Three skate wheels without bearings, 70 g each, serve as the counterweight of a small robot's lifting arm, and need something to hang on behind the arm. Each wheel is 23.4 mm wide with a 14.4 mm bore, and the arm ends in a channel 12.7 mm wide, with 3.6 mm holes 4.89 and 14.67 mm from its end. The wheels must stay on while the arm swings quickly through 80 degrees, and the children should be able to take one off to see what changes; the yearly need is 100.

The wheels' bore sets the section. Flat bar of 12.7 × 6.35 mm measures 14.2 mm corner to corner, so it just slides through 14.4 mm and needs no bushes. It also matches the channel's width.

Strength isn't the issue. The 210 g of wheels hang 40 mm beyond the outer channel screw, which is 82 N mm. Through that hole the bar's section modulus is 167 mm³, so the stress is about 0.5 MPa.

I saw the bar to 97.8 mm and drill ten 3.6 mm holes at the channel's pitch of 9.78 mm. Two holes bolt to the channel. The last one takes a long cross screw that keeps the wheels on. It stands 73.3 mm beyond the channel's end, and the three wheels need 70.2 mm, so they have about 1.4 mm of play to the screw's shank. The holes between are the same pattern carried on, so with fewer wheels the screw can move inward. 6061-T6 bar needs no other machining.

The part in CadQuery (millimetres):

```python
"""Beam."""

import cadquery as cq

INCH = 25.4
HOLE = 3.6
HUB_R = 0.77 * INCH / 2  # 0.770 in hub pattern
BEAM_W = 12.7
BEAM_T = 6.35
BEAM_HOLES = 10
BEAM_L = BEAM_HOLES * HUB_R


def row(count):
    return [(k + 0.5) * HUB_R for k in range(count)]


result = (
    cq.Workplane("XY")
    .box(BEAM_L, BEAM_W, BEAM_T, centered=(False, True, False))
    .faces(">Z")
    .workplane(origin=(0, 0, BEAM_T))
    .pushPoints([(x, 0) for x in row(BEAM_HOLES)])
    .hole(HOLE)
)
```
